Design the right wall of a dumper's skip for soil and rubble, 600 kg in all. Measure x forward from the sprocket axis, z from the ground, y from the centre plane.

It is welded to a 3 mm tub. The tub's floor has its top at z 504, from x 202 to 782, and is 304 mm wide from the centre. From there a front slope rises at 40° to the lip at x 1,118, z 786, widening to 319 mm. The rear wall leans back from the floor's rear end to x −60, z 1,007. It widens quickly to 317 mm at z 537, then evenly to 344 mm at its top.

A 40 × 20 mm tube will stiffen the top edge from inside. Shovel arms swing past outside, with their inner faces at y 360; leave them 10 mm. Wet soil must slide out when the skip tips. At the foot, a full load presses sideways with about 6 kPa. We build 600 a year.

One laser-cut blank of 3 mm S235 with two bends makes the whole wall. The main panel leans out by about 3°, from y 316 just above the floor to 344 at the rear corner. The load therefore comes free as it slides, and the shovel arms still have 15 mm.

Below z 535 the sheet turns in toward the floor, to y 301. A second narrow strip does the same along the front slope. These strips open up the corners where wet soil would cling, and the folds stiffen the wall's foot. They end about 2 to 3 mm inside the tub's edge, which leaves a ledge for an unbroken fillet weld.

Between fold and rim tube the wall is about 0.42 m high. Pressure that grows to 6 kPa at the foot bends it with some 68 N·m per metre, or 45 MPa in 3 mm sheet.

The bends stop 3 mm short of their corners, so the sheet doesn't tear. The strips stand slightly apart where they meet, and are welded there.

The part in OpenSCAD (millimetres):

```openscad
// Right skip side. Here y points to the left, so this wall lies at negative y.

$fn = 96;
eps = 0.01;

SEAM = 0.3;  // added to the gap between strips that are welded where they meet
SKIP_T = 3;
SKIP_FLOOR = 501;
SKIP_REAR = 200;
SKIP_BACK_TOP = [-62, 1004];
SKIP_LIP = [1120, 784];
SKIP_SLOPE = 40;
SKIP_CORNER = [-55, 1027];
WALL_Y = 316;
WALL_KNEE = 535;
WALL_LEAN = 0.058;
WALL_FOOT_Y = 301;
CORNER_R = 14;
BEND_R = 3;  // inside radius of the bends

function polar(centre, radius, angle) = centre + radius * [cos(angle), sin(angle)];
function heading(a, b) = atan2(b[1] - a[1], b[0] - a[0]);

// The place so far along a slanted line, and so far to its left.
function beside(start, angle, along, off = 0) = polar(polar(start, along, angle), off, angle + 90);

function xyz(place, y = 0) = [place[0], y, place[1]];
function unit(v) = v / norm(v);
function facet(a, b, c) = unit(cross(b - a, c - a));

// The point at (x, z) of the plane through origin.
function onto(origin, normal, place) = xyz(place, (origin - xyz(place)) * normal / normal[1]);

// The direction square to the line a-b, toward c.
function across(a, b, c) =
    let (along = unit(b - a))
    unit(c - a - along * ((c - a) * along));

// The arc that rounds corner b between its neighbours a and c.
function rounded(a, b, c, r) =
    let (u = unit(a - b), w = unit(c - b), between = acos(u * w), turn = 180 - between,
         centre = b + r * (u + w) / sin(between),
         from = -across(b, a, c), to = -across(b, c, a),
         steps = ceil($fn * turn / 360))
    [for (i = [0:steps])
        centre + r * (from * sin(turn * (1 - i / steps)) + to * sin(turn * i / steps)) / sin(turn)];

// Cuts a flat outline back to so far from the line through start; way points from the line into the outline.
function set_back(corners, start, way, by) =
    [for (i = [0:len(corners) - 1])
        let (a = corners[i], b = corners[(i + 1) % len(corners)],
             u = (a - start) * way - by, v = (b - start) * way - by)
        each [if (u >= 0) a, if (u * v < 0) a + (b - a) * u / (u - v)]];

function bend_angle(back, on) = 180 - acos(back * on);
function bend_by(back, on) = (BEND_R + SKIP_T) * tan(bend_angle(back, on) / 2);

// A place so far down the skip's front from the lip, and so far under its plate.
function slope(down, off = 0) = beside(SKIP_LIP, 180 + SKIP_SLOPE, down, off);

function wall_y(z) = WALL_Y + (z - WALL_KNEE) * WALL_LEAN;
function wall(p) = xyz(p, -wall_y(p[1]));

SLOPE_L = (SKIP_LIP[1] - SKIP_FLOOR) / sin(SKIP_SLOPE);
HALF_BEND = tan(SKIP_SLOPE / 2);
BACK_ANGLE = heading([SKIP_REAR, SKIP_FLOOR], SKIP_BACK_TOP);
RIM_ANGLE = heading(SKIP_CORNER, slope(0, -SKIP_T));

// The inside of the skip's rear wall at a height.
function back_inside(z) =
    let (start = beside([SKIP_REAR, SKIP_FLOOR], BACK_ANGLE, 0, -SKIP_T))
    [start[0] + (z - start[1]) / tan(BACK_ANGLE), z];

floor_top = SKIP_FLOOR + SKIP_T;
high = WALL_KNEE - SKIP_FLOOR;
lip = slope(0, -SKIP_T);
foot = xyz(slope(SLOPE_L - SKIP_T * HALF_BEND, -SKIP_T), -WALL_FOOT_Y);
rear = wall(back_inside(WALL_KNEE));
knee = wall(slope(SLOPE_L - high * HALF_BEND, -high));
top = wall(polar(lip, (SKIP_T - high) / sin(SKIP_SLOPE - RIM_ANGLE), RIM_ANGLE));
back_top = wall(back_inside(SKIP_BACK_TOP[1] + 3));

// Normals toward the inside of the skip
upright = facet(knee, rear, top);
bilge = facet(rear, knee, foot);
front = facet(knee, top, foot);

// Directions from the bends into the panels
bilge_back = across(rear, knee, top);
bilge_on = across(rear, knee, foot);
front_back = across(knee, top, rear);
front_on = across(knee, top, foot);

// Bilge and front stand back from each other for a corner weld
gap = SKIP_T * tan(acos(bilge * front) / 2) + SEAM;

wall_panel = set_back(
    set_back(
        concat([rear, knee, top], rounded(top, wall(SKIP_CORNER), back_top, CORNER_R), [back_top]),
        rear, bilge_back, bend_by(bilge_back, bilge_on)),
    knee, front_back, bend_by(front_back, front_on));

bilge_panel = set_back(
    set_back(
        [rear, knee, foot,
         onto(rear, bilge, [back_inside(floor_top)[0] + 4, floor_top]),
         onto(rear, bilge, back_inside(floor_top + 4))],
        rear, bilge_on, bend_by(bilge_back, bilge_on)),
    knee, across(knee, foot, rear), gap);

front_panel = set_back(
    set_back(
        [knee, top, onto(knee, front, lip), foot],
        knee, front_on, bend_by(front_back, front_on)),
    knee, across(knee, foot, top), gap);

// Puts a drawing at origin, with its x and z along the given directions.
module placed(origin, x, z) {
    y = cross(z, x);
    multmatrix([
        [x[0], y[0], z[0], origin[0]],
        [x[1], y[1], z[1], origin[1]],
        [x[2], y[2], z[2], origin[2]],
        [0, 0, 0, 1]
    ]) children();
}

// A flat panel; its corners lie on the outside, and the metal lies toward the normal.
module plate(corners, normal) {
    o = corners[0];
    x = unit(corners[1] - o);
    y = cross(normal, x);
    placed(o, x, normal)
        linear_extrude(SKIP_T)
            polygon([for (p = corners) [(p - o) * x, (p - o) * y]]);
}

// The bend along a-b between two panels; it ends short of their corners by the relief.
module bend(a, b, parent, back, panel, on, relief = SKIP_T) {
    along = unit(b - a);
    normal = cross(back, along);
    angle = bend_angle(back, on);
    by = bend_by(back, on);
    outer = BEND_R + SKIP_T;
    steps = ceil($fn * angle / 360);

    span1 = [for (p = parent) if (abs((p - a) * back - by) < 1e-4) (p - a) * along];
    span2 = [for (p = panel) if (abs((p - a) * on - by) < 1e-4) (p - a) * along];
    start = max(min(span1), min(span2)) + relief;
    end = min(max(span1), max(span2)) - relief;
    tab = eps * [-sin(angle), cos(angle)];

    placed(a + along * start + back * by + normal * outer, -normal, along)
        linear_extrude(end - start)
            polygon(concat(
                [[BEND_R, -eps], [outer, -eps]],
                [for (i = [0:steps]) polar([0, 0], outer, angle * i / steps)],
                [polar(tab, outer, angle), polar(tab, BEND_R, angle)],
                [for (i = [steps:-1:0]) polar([0, 0], BEND_R, angle * i / steps)]
            ));
}

union() {
    plate(wall_panel, upright);
    plate(bilge_panel, bilge);
    plate(front_panel, front);
    bend(rear, knee, wall_panel, bilge_back, bilge_panel, bilge_on);
    bend(knee, top, wall_panel, front_back, front_panel, front_on);
}
```
